A 0.2 kg action camera rides on the front of an underwater scooter's handlebar and must come off with two fingers, without tools. This part holds the camera and slides up into a shoe fixed on the handlebar. The shoe is 28.5 mm long; its slot is 30.5 mm wide and 3.05 mm high at the upper end, with lips that leave 26 mm open above, and all three sizes grow by about 0.5 mm toward the lower end. Both its ends are open, and the shoe's lower end is bevelled down to 0.9 mm above the slot's floor. The camera needs three fingers 3 mm thick with 3.2 mm gaps, rounded to 15 mm about an M5 cross screw, whose axis lies 12 mm from the shoe's lower end and 15.7 mm above the slot's floor. An M5 cap nut, 8 mm across flats, must be kept from turning. Expect sea water, sun and knocks; 10,000 a year.

The part needs spring arms that bend every time it is used, and fingers that survive knocks. Polycarbonate is tough enough for both, and injection moulding gives them in one piece. It must be a black, UV-stabilised grade, as plain polycarbonate turns brittle in the sun.

A tongue 30 mm wide and 2.8 mm thick fills the slot with 0.25 mm of play in height at the upper end and about 0.7 mm at the lower. Shoulders stop it at the shoe's lower end. The shoe's bevel leaves each shoulder only about 0.9 × 0.6 mm to bear on, 1.1 mm² in all, which yields at some 70 N, so a hard knock from the front bruises them and loosens the fit. The shoe's designer is asked to start the bevel 2.2 mm higher, level with the tongue's top, and to set the end face below it square to the slot within 0.5°. That face now leans back by 6°, or 0.3 mm over the tongue's thickness, so with a higher bevel alone the shoulders would still bear only on their lower edges. The shoulders are drawn square and as thick as the tongue to suit: each then bears on about 0.9 × 2.8 mm, 5 mm² in all, which yields at some 320 N. At the upper end two arms, 2.2 mm thick, snap out with barbs that catch about 0.85 mm on each side. Bending an arm by that much over 13.6 mm strains it 1.5 × 2.2 × 0.85/13.6² = 1.5 per cent, which polycarbonate takes repeatedly. Raised tabs on the arms' ends are pinched together to release it.

The tabs must pass the shoe's lips, which leave 13 mm from the centre line, so they start 3 mm beyond the barbs. Begun right at the barbs, they would reach 14.9 mm at their foot. Each arm would then have to bend 1.9 mm, which strains it 1.5 × 2.2 × 1.9/14.6² = 2.9 per cent. That is more than the 2.4 per cent or so that polycarbonate takes repeatedly, and the arms might crack in use. Started higher, the tabs reach 13.8 mm and stand at most 0.8 mm outside the opening, so that the barbs' 0.85 mm decides the bending.

The camera's fingers taper slightly for the mould and are 3.0 mm thick at the screw. The cross hole is 5.2 mm, and a hexagonal pocket in a boss on one side keeps the nut from turning; glue holds it in when the screw is out.

CAD program (FreeCAD, mm):

```python
"""Camera buckle: x runs across the slot, y up along it, z square to its floor. The shoe's lower end is at y = -7, the slot's floor at z = 1.8."""

import math
import FreeCAD as App
import Part
from FreeCAD import Vector

SHOE_Y = (-7, 21.5)
SHOE_FLOOR = 1.8
PRONG_T, PRONG_GAP, PRONG_R, PRONG_AT, BUCKLE_HALF, BUCKLE_T = 3, 3.2, 7.5, (5, 17.5), 15, 2.8
FLANK = App.Placement(Vector(0, 0, 0), App.Rotation(Vector(1, 1, 1), 120))  # sketches in y, z that run along x


def outline(points, height):
    """A closed wire at a height above XY through corners (x, y) or (x, y, radius)."""
    spots, arcs = [Vector(p[0], p[1], height) for p in points], []
    for k, p in enumerate(points):
        here = spots[k]
        back, on = (spots[k - 1] - here).normalize(), (spots[(k + 1) % len(spots)] - here).normalize()
        radius, half = (p[2] if len(p) > 2 else 0), back.getAngle(on) / 2
        reach = radius / math.tan(half)
        middle = here + (back + on).normalize() * (radius / math.sin(half) - radius) if radius else None
        arcs.append((here + back * reach, middle, here + on * reach))
    edges = []
    for (a, middle, b), (following, _, _) in zip(arcs, arcs[1:] + arcs[:1]):
        if middle is not None:
            edges.append(Part.Arc(a, middle, b).toShape())
        if (following - b).Length > 1e-5:
            edges.append(Part.makeLine(b, following))
    return Part.Wire(edges)


def inset(points, by):
    """The same corners, with every side moved inward."""
    spots, moved = [Vector(p[0], p[1], 0) for p in points], []
    hand = math.copysign(1, sum(a.cross(b).z for a, b in zip(spots, spots[1:] + spots[:1])))
    for k, p in enumerate(points):
        a, b = (spots[k] - spots[k - 1]).normalize(), (spots[(k + 1) % len(spots)] - spots[k]).normalize()
        shift = Vector(-a.y - b.y, a.x + b.x, 0) * (hand * by / (1 + a.dot(b)))
        radius = p[2] if len(p) > 2 else 0
        moved.append((p[0] + shift.x, p[1] + shift.y, radius and max(radius - by * math.copysign(1, hand * a.cross(b).z), 0.2)))
    return moved


def box(x0, x1, y0, y1):
    return [(x0, y0), (x1, y0), (x1, y1), (x0, y1)]


def both(half):
    """A whole outline from its half on +x."""
    return [*half, *[(-p[0], *p[1:]) for p in reversed(half) if p[0]]]


def slope(degrees):
    return math.tan(math.radians(degrees))


def prism(points, start, end, draft=0.0, on=App.Placement()):
    """An outline drawn from start to end along the plane's normal; it narrows toward end by the draft."""
    first = outline(points, start)
    if draft:
        last = outline(inset(points, abs(end - start) * slope(draft)), end)
        solid = Part.makeLoft([first, last], True, True)
    else:
        solid = Part.Face(first).extrude(Vector(0, 0, end - start))
    return solid.transformed(on.toMatrix())


def pair(shape):
    """A feature and its mirror image across x = 0."""
    return [shape, shape.mirror(Vector(0, 0, 0), Vector(1, 0, 0))]


def polar(radius, degrees):
    return radius * math.cos(math.radians(degrees)), radius * math.sin(math.radians(degrees))


z0, z1, end = SHOE_FLOOR, SHOE_FLOOR + BUCKLE_T, SHOE_Y[1] + 0.1
y, z = PRONG_AT
pitch = PRONG_T + PRONG_GAP

buckle = prism(both([(12.5, -13, 3), (BUCKLE_HALF + 1.5, SHOE_Y[0] - 2), (BUCKLE_HALF + 1.5, SHOE_Y[0] - 0.1), (BUCKLE_HALF, SHOE_Y[0] - 0.1), (BUCKLE_HALF, end), (BUCKLE_HALF + 1.1, end), (BUCKLE_HALF + 1.1, end + 1),
                     (10.5, 35), (8.3, 34), (12.8, end), (12.8, 8, 1), (9.5, 8, 1), (9.5, 15, 3)]), z0, z1)  # tongue, spring arms and barbs
parts = [prism(both([(12.3, -12.9, 3), (14.6, -8.9)]), z1, 7.5, 8)]
parts += pair(prism([(11.5, end + 4), (13.8, end + 4), (10.4, 34.9), (8.4, 34)], z1, 8.5, 3))  # finger tabs, which start 3 beyond the barbs, so that they pass the shoe's lips
for x in (-pitch, 0, pitch):
    blade = prism([(-9.5, z1), (y + PRONG_R + 0.4, z1), (y + PRONG_R, z + PRONG_R, PRONG_R - 0.1), (y - PRONG_R + 2.5, z + PRONG_R, PRONG_R - 0.1)], x - 2, x + 2, on=FLANK)
    parts.append(blade.common(prism(box(x - PRONG_T / 2 - 0.1, x + PRONG_T / 2 + 0.1, -20, 20), z1, z + PRONG_R + 1, 0.55)))
face = pitch + PRONG_T / 2
parts.append(Part.makeCone(12.5 / 2, 12.5 / 2 - 3.5 * slope(10), 3.5, Vector(face - 0.5, y, z), Vector(1, 0, 0)))
buckle = buckle.multiFuse(parts).removeSplitter()

buckle = buckle.cut(Part.makeCylinder(5.2 / 2, 30, Vector(-15, y, z), Vector(1, 0, 0)))
buckle = buckle.cut(prism([tuple(a + b for a, b in zip(PRONG_AT, polar(4.68, k * 60))) for k in range(6)], face, face + 4, on=FLANK))  # keys the cap nut; the thumb screw comes with the camera

result = buckle.removeSplitter()
Part.show(result)
```
